Two of these panels a robot, 400 a year, close the sides of a round body 410 mm across, between a base cover's edge and a deck's edge 620 mm higher. At each side a lamp flap turns about an upright axis 170 mm from the body's centre and 60° round from the panel's middle, sweeping a 75.1 mm radius. Behind the panel's middle, an air cleaner blows 40 m³/h through a duct 124 mm wide, from 78 to 188 mm above the base cover's edge; below that, a filter drawer's face, 35.6° wide, reaches 58 mm up and needs a 10 mm finger slit above it. Tabs glued behind the panel's upper corners are screwed to the frame; those behind its lower corners slide behind the base cover's edge. The panel is wiped with disinfectant, takes only knocks, and warms by about 15 °C.

The panel curves one way only, so it can be cut flat on a router and bent hot over a form. That gives clean edges and accurate holes with no moulding tool. I use 3 mm white ASA, for its resistance to knocks and wiping. It must not go to a laser, which melts its edges and drives hydrogen cyanide out of it.

It spans 76°. Its inner edges then lie 77.6 mm from the flaps' axes, 2.5 mm clear of the sweep. Over 619 mm of height, 15 °C lengthens it by about 0.8 mm, all of it downward from the upper screws, so I leave 1 mm at the bottom and only 0.2 mm at the top, where the joint shows more.

The vent is a grid of 131 holes, 5.5 mm across at 10 mm pitch, with its corners left out. Their 31 cm² pass 40 m³/h at about 3.6 m/s, and no finger gets in. The notch below is 36° wide and 68 mm above the base cover's edge, for the drawer's face and its finger slit. Its upper corners are drawn sharp; a 4 mm cutter leaves them a 2 mm radius, well above the drawer's face.

The model, in build123d:

```python
"""Side shell. With the air cleaner's outlet, rounded at its corners, and the notch for its filter drawer.

z is the body's axis and counts from the floor, with the base cover's edge at 380; the panel's middle is drawn at the front, toward -y.
"""

import math
from build123d import *

WALL = 3
SEAM = 0.2
GROWTH = 1
BODY_R = 205
WINDOW_Z0, WINDOW_Z1, WINDOW_ARC = 380, 1000, 44  # the base cover's edge, the deck's edge, and the angle left open for each flap
SHELL_ARC = 120 - WINDOW_ARC
HATCH_Z = 448
HATCH_ARC = 36
VENT_Z = 463
VENT_D = 5.5
VENT_PITCH = 10
VENT_GRID = (13, 11)


def sin(angle):
    return math.sin(math.radians(angle))


def cos(angle):
    return math.cos(math.radians(angle))


def tan(angle):
    return math.tan(math.radians(angle))


def polar(r, bearing):
    return r * sin(bearing), -r * cos(bearing)


def outline(points):
    """A face through corners (u, v) or (u, v, radius)."""
    corners, edges, runs = [Vector(p[0], p[1]) for p in points], [], []
    for k, p in enumerate(points):
        here = corners[k]
        back, on = (corners[k - 1] - here).normalized(), (corners[(k + 1) % len(points)] - here).normalized()
        radius, half = p[2] if len(p) > 2 else 0, back.get_angle(on) / 2
        if radius > 0:
            reach = radius / tan(half)
            runs.append((here + back * reach, here + (back + on).normalized() * (radius / sin(half) - radius), here + on * reach))
        else:
            runs.append((here,))
    for run, following in zip(runs, runs[1:] + runs[:1]):
        if len(run) == 3:
            edges.append(Edge.make_three_point_arc(*run))
        if (following[0] - run[-1]).length > 1e-6:
            edges.append(Edge.make_line(run[-1], following[0]))
    face = Face(Wire(edges))
    return face if face.normal_at().Z > 0 else -face


def revolved(points, arc=360):
    """A closed (r, z) outline turned about z; an arc is centred on the front, and a full turn closes at the rear."""
    start = Plane.XZ.rotated((0, 0, 90 if arc == 360 else -90 - arc / 2))
    return Solid.revolve(start * outline(points), arc, Axis.Z)


def bore(d, point, way, length):
    return Solid.make_cylinder(d / 2, length, Plane(point, z_dir=way))


def cut(*tools):
    add(list(tools), mode=Mode.SUBTRACT)


def oblong(u0, u1, v0, v1, radius=0):
    return [(u0, v0, radius), (u1, v0, radius), (u1, v1, radius), (u0, v1, radius)]


def band(r0, r1, z0, z1, arc=360):
    return revolved(oblong(r0, r1, z0, z1), arc)


def shell(arc, z0, z1):
    return band(BODY_R - WALL, BODY_R, z0, z1, arc)


columns, rows = VENT_GRID
vents = [(math.degrees((i - (columns - 1) / 2) * VENT_PITCH / BODY_R), VENT_Z + k * VENT_PITCH) for i in range(columns) for k in range(rows) if min(i, columns - 1 - i) + min(k, rows - 1 - k) > 1]
with BuildPart() as part:
    add(shell(SHELL_ARC, WINDOW_Z0 + GROWTH, WINDOW_Z1 - SEAM))
    cut(band(150, 250, WINDOW_Z0, HATCH_Z, HATCH_ARC))
    cut(*[bore(VENT_D, (*polar(BODY_R - 8, a), z), (*polar(1, a), 0), 12) for a, z in vents])

result = part.part
```
